- Carries one propeller of a toy quadcopter and the gear wheel that drives it.
- Datum in mm: ground z = 0, shaft upright.
- Two bronze bushes, bore 1.54, at z = 16.1 to 18.1 and 27.0 to 29.0.
- Wheel: plastic hub, bore 1.45, z = 12.0 to 15.95, pressed on for good.
- Propeller: plastic hub, bore 1.47, grips from z = 36 to its stop at z = 41; pushed on and pulled off by hand.
- The lower end stands at z = 8 in a 2.2 hole.
- Shaft and wheel go in together from below, through both bushes.
- Up to 9,900 rpm; 1.4 mN m flat out, 5.5 mN m stalled.
- A crash pushes sideways with 24 N at z = 42, and the shaft must stay straight.
- 200,000 a year.

Bending in a crash decides the material. The blow acts 13 mm above the upper bush, so the stress is 24 · 13 / 0.331 = 940 MPa in a 1.5 mm shaft. Soft stainless steel yields near 350 MPa and would bend. Stainless steel 420, hardened, yields near 1,300 MPa and needs no plating.

The shaft is a plain pin of 1.5 x 33 mm, with 0.04 mm of clearance in the bushes. At this volume it is cut from drawn wire and pointed on a header, then hardened and ground. The 0.3 mm points at both ends lead it into the bushes and hubs, and the upper one is the propeller's stop.

A plain pin could slip in plastic when the rotor stalls. So it is knurled under both hubs, and the grinding takes the crests down to 1.5 mm. The upper knurl then passes through the bushes. The knurls are drawn smooth.

The model, in build123d:

```python
"""Rotor shaft, upright. Its lower end is at z = 0 here, which is z = 8 above the ground."""

import functools
from build123d import *

SHAFT_D = 1.5
SHAFT_L = 33
SHAFT_POINT = 0.3
UP = (Align.CENTER, Align.CENTER, Align.MIN)


@functools.cache
def make_rotor_shaft():
    """Its two knurls, under the main gear and the propeller, are rolled on and drawn smooth"""
    with BuildPart() as shaft:
        Cylinder(SHAFT_D / 2, SHAFT_L, align=UP)
        chamfer(shaft.edges().filter_by(GeomType.CIRCLE), SHAFT_POINT)
    return shaft.part


result = make_rotor_shaft()
```
